Each clamp jaw of a subsea pipe saw swings on an upright 70 mm pin. This part holds the pin's two bushes in the saw's welded base.

Heights count from the upper face of the jaw's lower plate.
- The jaw's plates leave 340 mm between them.
- Bushes: 80 mm outside, 50 mm long, with 110 x 5 mm flanges, one at each end. The jaw needs 0.5 mm of end float.
- Base: two 20 mm steel plates with their undersides at 10 and 230 mm, both bored 130.4 mm. Round each bore are four M10 threads on a 156 mm circle, at 45 degrees to the saw's length.
- Load: up to 185 kN sideways on the lower bush and 55 kN on the upper.
- The bush seats must stay in line after the base has been welded.
- Sea water; four a year.

Welding this part into the plates would pull the bush seats out of line. It is therefore bolted in, with its bushes already fitted.

It is turned from S355 hollow bar, with a body 130 mm in diameter and 329.5 mm long: 340 less two 5 mm flanges and the float. Each end is bored 80 mm to a depth of 52 mm, which leaves 2 mm beyond the bush. Between them the bore is 74 mm, so inside this part the pin touches only bronze.

A flange of 180 x 12 mm rests on the upper plate and takes four M10 screws. The lower plate only steadies the body sideways. The heavy lower load sits almost level with that plate. The upper one overhangs its plate by 70 mm: 55 kN x 70 mm = 3.9 kNm, or 20 MPa in the bored section there.

The model, in CadQuery:

```python
"""Pivot boss. It is bolted to the base's upper plate with its bushes in, so that no weld draws their seats.

Z = 0 is the body's lower end, 5.5 mm above the upper face of the jaw's lower plate.
"""

import cadquery as cq

PLATE = 20
CLEAR = {3: 3.4, 6: 6.6, 8: 9, 10: 11, 12: 13.5, 16: 17.5}
JAW_BOTTOM, JAW_LAYERS, JAW_GAP = -210, 7, 40
JAW_HEIGHT = JAW_LAYERS * PLATE + (JAW_LAYERS - 1) * JAW_GAP
CLAMP_LEVELS = (-180, 40)
BOSS_D, BOSS_BORE, BOSS_FLANGE, BOSS_CIRCLE = 130, 74, (180, 12), 156
JAW_BUSH = (80, 50)
JAW_BUSH_FLANGE = (110, 5)
END_FLOAT = 0.5

BOSS_Z, BOSS_LENGTH = JAW_BOTTOM + PLATE + JAW_BUSH_FLANGE[1] + END_FLOAT, JAW_HEIGHT - 2 * (PLATE + JAW_BUSH_FLANGE[1]) - END_FLOAT
BOSS_SEAT = CLAMP_LEVELS[1] + PLATE - BOSS_Z

seat = JAW_BUSH[1] + 2
boss = (
    cq.Workplane("XY")
    .circle(BOSS_D / 2)
    .extrude(BOSS_LENGTH)
    .faces("<Z or >Z")
    .edges()
    .chamfer(2)
)
flange = (
    cq.Workplane("XY", origin=(0, 0, BOSS_SEAT))
    .circle(BOSS_FLANGE[0] / 2)
    .extrude(BOSS_FLANGE[1])
    .faces(">Z")
    .workplane(origin=(0, 0, 0))
    .polarArray(BOSS_CIRCLE / 2, 45, 360, 4)
    .hole(CLEAR[10])
)

result = (
    boss.union(flange)
    .faces(">Z")
    .workplane(origin=(0, 0, 0))
    .cboreHole(BOSS_BORE, JAW_BUSH[0], seat)
    .faces("<Z")
    .workplane(origin=(0, 0, 0))
    .hole(JAW_BUSH[0], seat)
    .faces("<Z or >Z")
    .edges(cq.selectors.RadiusNthSelector(0))
    .chamfer(1)
)
```
